One 3 mm optical fibre runs down the back of a granite frame under a snap-on lid. This is the base that the lid snaps to.

Heights are from the top of a junction box on the same face. The box's rubber grommet stands 2 high there. The frame ends at 310, where the fibre bends over the edge; it must never bend tighter than a 15 radius. The stone has M4 threads on the duct's centreline at 50 and 220.

The lid is 22 wide outside and 19 inside. Its barbs narrow that to 17.4 between 2.4 and 3.65 above the stone, and it should snap 0.7 behind a hook on each side and come off again by hand. Two more runs on the frame use the same base, about 2 m per product in all. At 60 products a year that makes 120 m.

With 120 m a year of one section, an extrusion die is reasonable, and a hook along the full length costs nothing extra. In 6063 the section is a shallow channel with floor and walls of 1.5.

The channel is 17 wide, so it passes between the barbs. On each side a hook swells out to 18.8 overall, just above the barbs' resting height. That gives (18.8 - 17.4) / 2 = 0.7 of hold. The hook is ramped above and below, so the lid clicks on and can also be peeled off. The walls stop at 6.5, and the fibre is laid in from the open side.

This length is 267. It starts 3 above the box, clear of the grommet's rim, and stops 40 below the frame's top, so the fibre can leave the channel and take its bend. Two 4.5 holes match the stone's threads, and button heads sit inside the 14 wide channel, under the fibre.

The model, in CadQuery:

```python
"""Spine duct tray. x runs up the frame from the tray's lower end, 3 above the junction box, and z = 0 is the stone's face.

The constants give heights from the machine's bed, which lies 260 below the box's top.
"""

import cadquery as cq

CLEARANCE = {2.5: 2.9, 3: 3.4, 4: 4.5, 5: 5.5, 6: 6.6, 8: 9}
TABLE_Z = 68
TABLE_T = 20
ADAPTER_Z = TABLE_Z + TABLE_T
ADAPTER_T = 28
PAD_T = 4
FRAME_H = 450
FRAME_Z = ADAPTER_Z + ADAPTER_T + PAD_T
FRAME_TOP = FRAME_Z + FRAME_H
DUCT, DUCT_WALL = 22, 1.5
JUNCTION_Z = (175, 260)
SPINE_TRAY, SPINE_TRAY_SCREWS = (JUNCTION_Z[1] + 3, FRAME_TOP - 40), (310, 480)


def mirrored(half):
    """A whole section from its right half."""
    return half + [(-y, z) for y, z in reversed(half)]


def tray_section():
    """A shallow channel with a hook along each side, ramped both ways."""
    side = DUCT / 2 - DUCT_WALL - 1
    return mirrored([(side, 0), (side, 3.6), (side + 0.9, 4.2), (side + 0.9, 4.6), (side - 0.2, 6.5), (side - DUCT_WALL, 6.5), (side - DUCT_WALL, DUCT_WALL)])


span = SPINE_TRAY
screws = SPINE_TRAY_SCREWS

tray = (
    cq.Workplane("YZ")
    .polyline(tray_section())
    .close()
    .extrude(span[1] - span[0])
    .copyWorkplane(cq.Workplane("XY", origin=(0, 0, DUCT_WALL)))
    .pushPoints([(x - span[0], 0) for x in screws])
    .hole(CLEARANCE[4])
)

result = tray
```
